The fastest wheel in a servo's gear train is yours. It is driven by a 10-tooth motor pinion: module 0.3, 20°, profile shift +0.4, teeth thinned by 0.01 mm. The ratio is 4.5 at 8.25 mm centres. The centres are set by a plastic moulding and may be out by 0.055 mm either way; the mesh must still run free. The wheel is carried by a steel pinion with a Ø3.03 mm shank pressed into it, and the two turn together at up to 3,440 rpm. At stall it takes at most 31 mN m. Taking the wheel's lower face as zero, another wheel passes 1.4 mm above, and the output gear's hub 1.3 mm above. A fixed boss has a flat 7.2 mm from the axis. Grease, no water. 20,000 a year.

A ratio of 4.5 on ten teeth means 45 teeth. With a profile shift of -0.4 to match the pinion, the wheel is 13.86 mm across and clears the fixed boss by 0.27 mm.

Load is small: 31 mN m / 6.75 mm = 4.6 N at the teeth. Aluminium 7075-T6 at 0.9 mm thick carries that and keeps the fast end of the train light. The thickness leaves 0.5 mm under the wheel passing above and 0.4 mm under the output gear's hub.

If the centres close by 0.055 mm, the mesh loses 2 x 0.055 x tan 20° = 0.04 mm of backlash. I thin the teeth by 0.05 mm, so with the pinion's 0.01 about 0.02 mm remains.

The blank is stamped from strip, reamed to 3 mm for a 0.03 mm press on the shank, and hobbed on that bore, so the teeth run true to it. A small chamfer at the bore starts the press.

The part in CadQuery (millimetres):

```python
"""First wheel."""

from math import acos, cos, pi, radians, sin, tan
import cadquery as cq

BREAK = 0.1
PRESSURE_ANGLE, BACKLASH = 20, 0.01  # off each tooth; this wheel has more, so that it runs free on moulded centres


class Gear:
    def __init__(self, module, teeth, shift, backlash=BACKLASH):
        self.module = module
        self.teeth = teeth
        self.shift = shift
        self.backlash = backlash


FIRST_WHEEL = Gear(0.3, 45, -0.4, backlash=0.05)


def tip_d(gear):
    return gear.module * (gear.teeth + 2 + 2 * gear.shift)


def root_d(gear):
    return gear.module * (gear.teeth - 2.5 + 2 * gear.shift)


FIRST_WHEEL_T = 0.9
FIRST_SEAT = 3


def tooth_gaps(gear, height):
    """All the gaps of an involute gear that has a tooth on +x."""
    angle, pitch_r = radians(PRESSURE_ANGLE), gear.module * gear.teeth / 2
    base_r, root_r, out_r = pitch_r * cos(angle), root_d(gear) / 2, tip_d(gear) / 2 + 0.03
    thickness = gear.module * (pi / 2 + 2 * gear.shift * tan(angle)) - gear.backlash

    def flank(r, side):
        roll = acos(min(base_r / r, 1))
        half = pi / gear.teeth - thickness / (2 * pitch_r) - (tan(angle) - angle) + tan(roll) - roll
        return r * cos(half), side * r * sin(half)

    start_r = max(base_r, root_r)
    mid_r = start_r + 0.4 * (out_r - start_r)
    outline = cq.Workplane("XY").moveTo(*flank(root_r, 1))
    if start_r > root_r:
        outline = outline.lineTo(*flank(start_r, 1))
    outline = (
        outline.threePointArc(flank(mid_r, 1), flank(out_r, 1))
        .lineTo(out_r + gear.module, 0)
        .lineTo(*flank(out_r, -1))
        .threePointArc(flank(mid_r, -1), flank(start_r, -1))
    )
    if start_r > root_r:
        outline = outline.lineTo(*flank(root_r, -1))
    gap = outline.threePointArc((root_r, 0), flank(root_r, 1)).close().extrude(height).val()
    return (
        cq.Workplane("XY")
        .polarArray(0, 180 / gear.teeth, 360, gear.teeth)
        .eachpoint(lambda loc: gap.moved(loc))
    )


gear = FIRST_WHEEL
thickness = FIRST_WHEEL_T
bore = FIRST_SEAT

result = (
    cq.Workplane("XY")
    .circle(tip_d(gear) / 2)
    .extrude(thickness)
    .faces(">Z")
    .workplane()
    .cskHole(bore, bore + 2 * BREAK, 90)
    .cut(tooth_gaps(gear, thickness))
)
```
